Unused fibre ports need a closure that a technician can pull out with two fingers, at 1 to 10 N, and push back later.

Use the port's floor as datum. A round tube stands on it, 3.1 mm long, 2.94 mm in diameter at the root and 2.88 mm at the end; its bore is what must stay clean. The port round it is 4.65 mm square at the floor, slightly wider outward, and its mouth is at 13.9 mm. Ports are 6.25 mm apart, all capped at once. Stay within 3.3 mm of the port's axis, because capped ports are passed through a close-fitting opening, and within 5 mm of the mouth.

The closure sees dust but no water, at −20 to +60 °C. We use 96 in each panel, or 288,000 a year.

Gripping the tube closes the fibre's own opening, and avoids sealing a keyed port. A 2.7 mm bore stretches by 7 to 9% over the tube, so I use TPE: it absorbs moulding scatter that would make a hard cap loose or stuck. The pull-off force still has to be tested.

The cap is 16.8 mm long, which leaves 2.9 mm outside the mouth. There a cone widens the 4.2 mm stem to a 5.8 mm grip, with 0.45 mm between neighbours. The grip's rim is rounded.

It is injection moulded with a pin from each end. The pins leave a 1 mm web, 8 mm from the floor, which shuts out dust. The two hollows keep the stem's wall between about 0.6 and 0.75 mm, so it cools evenly. Half a degree of draft on the stem and in the hollows frees the part; the 3 mm that grips the tube is left straight.

CAD program (FreeCAD, mm):

```python
"""Dust cap. Along z from the end that goes over the sleeve tube."""

from math import radians, tan
import FreeCAD as App
import Part
from FreeCAD import Vector

DRAFT = 0.5
CAP_L, STEM_D, CONE_L = 16.8, 4.2, 2.3
GRIP_D, GRIP_L, GRIP_BORE, GRIP_R = 5.8, 1, 3, 0.3
CAP_BORE, CAP_SEAT = 2.7, 3  # stretches over the sleeve tube
WEB_AT, WEB = 8, 1
SLOPE = tan(radians(DRAFT))

stem_l, web_top = CAP_L - GRIP_L - CONE_L, WEB_AT + WEB
section = [
    (CAP_BORE / 2, 0),
    (STEM_D / 2 - stem_l * SLOPE, 0),
    (STEM_D / 2, stem_l),
    (GRIP_D / 2, CAP_L - GRIP_L),
    (GRIP_D / 2, CAP_L),
    (GRIP_BORE / 2, CAP_L),
    (GRIP_BORE / 2 - (CAP_L - web_top) * SLOPE, web_top),
    (0, web_top),
    (0, WEB_AT),
    (CAP_BORE / 2 - (WEB_AT - CAP_SEAT) * SLOPE, WEB_AT),
    (CAP_BORE / 2, CAP_SEAT),
]
outline = Part.makePolygon([Vector(r, 0, z) for r, z in section + section[:1]])
cap = Part.Face(outline).revolve(Vector(0, 0, 0), Vector(0, 0, 1), 360)
rims = [e for e in cap.Edges if all(abs(v.Z - CAP_L) < 1e-5 for v in e.Vertexes)]
cap = cap.makeFillet(GRIP_R, rims)

result = cap
Part.show(result)
```
